The thin steel cup of a strain wave gear is held by its boss, which is 46 mm outside, 28 mm in the bore and 3 mm thick; beyond the boss the cup's floor flexes and must not be touched. Inside the cup, this part takes the pull of eight M4 screws that come up through a torque sensor, a 0.2 mm diamond friction shim and the boss on a 37 mm circle. Each is tightened to 4.5 kN, so that friction under the boss passes 176 N m, and their tips reach 6.8 mm above it. A 24 mm shaft spins through the middle, and the next turning part begins 19 mm above the boss. All of it runs in grease. Yearly need: 500.

It works as one ring-shaped nut for eight screws, and spreads their 36 kN evenly over the boss. Separate nuts would each have to be held with a socket down the open cup, and would press on the boss only close round its holes.

The outside is 46 mm, the same as the boss, so the flexing floor stays free. The bore is 25 mm, which leaves 0.5 mm round the shaft. On the boss it bears on about 880 mm², at 36,000 / 880 = 41 MPa.

At 5 mm thick, each M4 thread has 1.25 diameters of engagement, and the screws' tips come 1.8 mm through, so every turn of the thread is used. C45 steel holds 4.5 kN in that length, and the grease keeps it from rusting, so it stays bare. It is turned from bar, with 0.3 mm chamfers, and tapped through on the mill.

CAD program (build123d, mm):

```python
"""Large cup plate."""

import math
from collections import namedtuple
from build123d import *

PITCH = {2: 0.4, 2.5: 0.45, 3: 0.5, 4: 0.7, 5: 0.8, 6: 1, 8: 1.25, 10: 1.5, 12: 1.75, 16: 1}
CORE = {2: 1.6, 2.5: 2.05, 3: 2.5, 4: 3.3, 5: 4.2, 6: 5, 8: 6.8, 10: 8.5, 12: 10.2, 16: 15}
CLEAR = {2: 2.4, 2.5: 2.9, 3: 3.4, 4: 4.5, 5: 5.5, 6: 6.6, 8: 9, 10: 11, 12: 13.5}
BUTTON_HEAD = {2.5: (4.7, 1.3, 1.5), 3: (5.7, 1.65, 2), 4: (7.6, 2.2, 2.5), 5: (9.5, 2.75, 3), 8: (14, 4.4, 5)}  # ISO 7380: head, height, key
SUNK_HEAD = 2.24  # ISO 10642: head over thread


class Drive:
    """Sizes of a joint drive. Its axis is z; the output face is z = 0 and the motor lies below."""

    def __init__(self, **sizes):
        self.__dict__.update(sizes, sizes=sizes)
        self.z_race = -self.pilot_h - self.ring_t  # top of the crossed roller bearing
        self.z_clamp = self.z_race - self.roller[2]
        self.z_mount = self.z_clamp - 3  # face that seats in the link
        self.z_teeth = self.z_clamp + HEEL  # rear face of the circular spline
        self.z_spline = self.z_teeth + self.spline_w
        self.z_sensor = self.z_spline - self.cup_l - SHIM_T
        self.z_motor = self.z_sensor - self.sensor_t
        self.z_stack = self.z_motor - 1 - self.winding_h - self.stack_l  # rear face of the laminations
        self.z_floor = self.z_stack - self.winding_h - 1
        self.z_rear = self.z_floor - 5.5
        self.z_brake = self.z_rear - self.brake_l
        self.z_motor_ring = self.z_brake - 0.5 - ENCODER_W
        self.z_output_ring = self.z_motor_ring - 1 - ENCODER_W
        self.z_front = self.z_spline + 2  # rear face of the front ball bearing
        self.z_mount_head = -self.pilot_h - BUTTON_HEAD[self.mount_screw[0]][1] - 0.2
        self.dowel_r = self.rim_d / 2 - 4
        self.gauge_lead_r = self.motor_d / 2 + GAUGE_BUSH_D / 2 + 0.2
        self.z_spring = self.z_front + self.front_bearing[2]
        self.z_tube_seat = self.z_spring + self.spring.fitted  # inner end of the cable tube's seat
        self.tube_seat_d = self.tube_d + 1
        self.lid_d = self.teeth_d + 2  # passes the wave generator
        self.z_ears = self.z_lid - LID_EAR_T
        self.ear_angles = spaced(self.screws // 2, 81 / self.screws)  # between a spline screw and a link screw
        self.z_bearing = self.z_floor - self.rear_bearing[2]  # rear face of the rear ball bearing
        self.z_circlip = self.z_bearing - CIRCLIP_PLAY - self.circlip.t


def spaced(count, start=0):
    return [start + 360 * k / count for k in range(count)]


SHIM_T = 0.2
HEEL = 0.2
Spring = namedtuple("Spring", "d bore t fitted free newtons")
Circlip = namedtuple("Circlip", "groove t width")
CIRCLIP_PLAY = 0.03
LID_EAR_T = 3
ENCODER_W = 4
GAUGE_BUSH_D = 6  # passes the gauges' plug
LARGE = Drive(  # the robot arm's large joint drive
    rim_d=96, pilot_h=11, ring_t=5, roller=(90, 106, 8), lip_seal=(104, 3), clamp_d=94, clamp_t=3,
    flange_d=124, mount_pcd=114, mount_screw=(4, 20), body_d=104, body_bore=84, dowel=(4, 10),
    spline_d=85, spline_w=10, spline_pcd=75, spline_screw=(4, 20), link_screw=(5, 16), screws=8, teeth_d=63.5,
    cup_l=32, boss_d=46, boss_t=3, boss_bore=28, cup_pcd=37, cup_screw=(4, 16), cup_plate_t=5,
    sensor_d=100, sensor_t=6, sensor_pcd=92, sensor_screw=(4, 20), pocket_r=34, pocket_w=12, shaft_seal=(30, 3),
    stator_d=70, stack_l=10, winding_h=5, gap_d=51, rotor_bore=40, motor_d=76, motor_flange_t=4, lead_r=31, lead_d=5,
    front_bearing=(20, 32, 7), rear_bearing=(30, 37, 4), tail_bearing=(15, 21, 4), wave_bore=22, shaft_d=24, shaft_bore=17, hub_d=27, ring_bore=25,
    brake_d=56, brake_l=13, brake_pcd=50, brake_screw=(3, 25), ear_h=7, encoder_d=41, tube_d=16, tube_bore=12,
    spring=Spring(31.6, 26.4, 0.4, 1.6, 3, 50), circlip=Circlip(29, 1.5, 2.3), z_lid=-5.1, lid_boss_d=44, skirt=5, flat=0.7, standoff_l=25, ratio=160)


def outline(points):
    """A closed face in the XY plane. A third number at a point chamfers that corner, or rounds it if negative."""
    corners = []
    for before, point, after in zip([points[-1], *points], points, [*points[1:], points[0]]):
        here, size = Vector(*point[:2]), point[2] if len(point) > 2 else 0
        back, on = (Vector(*before[:2]) - here).normalized(), (Vector(*after[:2]) - here).normalized()
        half = math.radians(back.get_angle(on)) / 2
        leg = size if size >= 0 else -size / math.tan(half)
        crest = here + (back + on).normalized() * (-size / math.sin(half) + size) if size < 0 else None
        corners.append((here + back * leg, crest, here + on * leg))
    edges = []
    for (start, crest, end), following in zip(corners, [*corners[1:], corners[0]]):
        if (end - start).length > 1e-6:
            edges.append(Edge.make_line(start, end) if crest is None else Edge.make_three_point_arc(start, crest, end))
        if (following[0] - end).length > 1e-6:
            edges.append(Edge.make_line(end, following[0]))
    face = Face(Wire(edges))
    return face if face.normal_at().Z > 0 else -face


def turn(profile, mode=Mode.ADD, at=Location()):
    """Revolves a profile of (r, z) points about the z axis of a place."""
    revolve(at * (Plane.XZ * outline(profile)), Axis(at.position, Plane(at).z_dir), mode=mode)


def ring(bore, d, z0, z1, lead=0):
    """The profile of a plain ring, or of a rod if the bore is 0."""
    inner = lead if bore else 0
    return [(bore / 2, z0, inner), (d / 2, z0, lead), (d / 2, z1, lead), (bore / 2, z1, inner)]


def polar(r, angles, z=0, flip=False):
    """Places on a circle; flipped, their z points down."""
    return [Rot(0, 0, a) * Pos(r, 0, z) * Rot(180 * flip, 0, 0) for a in angles]


Holes = namedtuple("Holes", "name kind d depth places blind above", defaults=(False, 0))


def drill(table):
    """Cuts sets of holes; 'above' is how far curved or slanting metal stands over the mouth."""
    for row in table:
        r = (CLEAR[row.d] if row.kind == "sink" else row.d) / 2
        profile = [(0, row.above), (r, row.above), (r, -row.depth), (0, -row.depth)]
        if row.kind == "sink":
            rim = SUNK_HEAD * row.d / 2
            profile[1:2] = [(rim, 0), (r, r - rim)]
        if row.kind in ("tap", "ream") and row.blind:
            core, more = (CORE[row.d] / 2, 3 * PITCH[row.d]) if row.kind == "tap" else (r - 0.1, 1)
            profile[3:] = [(core, -row.depth), (core, -row.depth - more), (0, -row.depth - more)]
        tool = Solid.revolve(Plane.XZ * outline(profile), 360, Axis.Z)
        add([place * tool for place in row.places], mode=Mode.SUBTRACT)


def cup_plate_profile(s):
    return ring(s.shaft_d + 1, s.boss_d, 0, s.cup_plate_t, 0.3)


def cup_plate_holes(s):
    return [Holes("cup screws", "tap", s.cup_screw[0], s.cup_plate_t, polar(s.cup_pcd / 2, spaced(s.screws), s.cup_plate_t))]


s = LARGE

with BuildPart() as plate:
    turn(cup_plate_profile(s))
    drill(cup_plate_holes(s))

result = plate.part
```
